- Carries a photocell on top of a film carriage and shields it while rolls are changed.
- Datum: the point on the carriage's steel top shelf under the cell's mounting face, on the line of its screws.
- The cell is 30 mm high, 24 mm wide and 12 mm deep, with two M3 screws 18 mm apart, one above the other. It looks to the right, and nothing may stand in its beam.
- Its middle should be 15 to 35 mm above the shelf. Its cable leaves downward through the shelf.
- Film rolls of 20 kg, up to 250 mm across, are lifted in and out from above. Their axis is 160 mm behind the datum and 77 mm to the right.
- A roll may knock the hood with 100 N, level, at its top.
- 60 a year, indoors.

Rolls come down from above and behind, so the cell needs a roof that juts out toward them: an upright roll meets its edge 25 mm before the cell. An upright ahead of the cell carries cell and roof, and the sides and the rear stay open for the beam, the cable and the screws. One strip of S235, 40 mm wide and folded once, gives upright and roof. Its foot is welded to the shelf.

The knock sets the gauge. At the top of a 46 mm upright, 100 N makes 4.6 N m at the foot. In 3.04 mm sheet that is 75 MPa; in 1.5 mm it would be about 300, and the hood would bend.

The roof reaches 37 mm out from the mounting face, well past the 12 mm cell, and still stays 10 mm clear of a full roll. Two M3 threads, 11 and 29 mm above the shelf, put the cell's middle at 20 mm and leave 8 mm under the roof.

The part in build123d (millimetres):

```python
"""Photocell hood. x runs rearward, toward the rolls, y to the right, and z up from the shelf; the brief's datum is at (185.04, -52, 0)."""

from build123d import *

X = Vector(1, 0, 0)
Z = Vector(0, 0, 1)
LEFT, RIGHT = -1, 1
SIDES = (LEFT, RIGHT)
T_MAST = 3.04
R_MAST = 3.2
HOOD_X, HOOD_Y, HOOD_H = (182, 222), (-72, -32), 46


def at(point, way=Z):
    """A place whose z axis points that way."""
    return Plane(Vector(point), z_dir=way).location


def across(y):
    """The upright plane at y; it extrudes to the left."""
    return Plane.XZ.offset(-y)


def pins(d, way, length, *starts, mode=Mode.ADD):
    with Locations(*[at(p, way) for p in starts]):
        Cylinder(d / 2, length, align=(Align.CENTER, Align.CENTER, Align.MIN), mode=mode)


def holes(d, way, depth, *mouths):
    pins(d, way, depth, *mouths, mode=Mode.SUBTRACT)


def outline(points, radius=0):
    with BuildSketch() as sketch:
        with BuildLine():
            Polyline(*points, close=True)
        make_face()
        if radius:
            fillet(sketch.vertices(), radius)
    return sketch.sketch


def beside(points, gap):
    """The same open line, moved sideways to its left."""
    line = [Vector(p) for p in points]
    left = [(b - a).normalized().rotate(Axis.Z, 90) for a, b in zip(line, line[1:])]
    return [p + (m + n) * (gap / (1 + m.dot(n))) for p, m, n in zip(line, left[:1] + left, left + left[-1:])]


def bent(points, t, r):
    """Section of a folded sheet: the points run along one face, and the metal lies to their left."""
    near, far = [Vector(p) for p in points], beside(points, t)
    with BuildSketch() as section:
        add(outline(near + far[::-1]))
        for a, b, c, d in zip(near, near[1:], near[2:], far[1:]):
            inner, outer = (d, b) if (b - a).cross(c - b).Z > 0 else (b, d)
            fillet(section.vertices().sort_by_distance(inner)[0], r)
            fillet(section.vertices().sort_by_distance(outer)[0], r + t)
    return section.sketch


with BuildPart() as hood:
    with BuildSketch(across(HOOD_Y[1])):
        add(bent([(HOOD_X[1], HOOD_H), (HOOD_X[0], HOOD_H), (HOOD_X[0], 0)], T_MAST, R_MAST))
    extrude(amount=HOOD_Y[1] - HOOD_Y[0])
    holes(3, X, T_MAST, *[(HOOD_X[0], sum(HOOD_Y) / 2, HOOD_H / 2 - 3 + s * 9) for s in SIDES])

result = hood.part
```
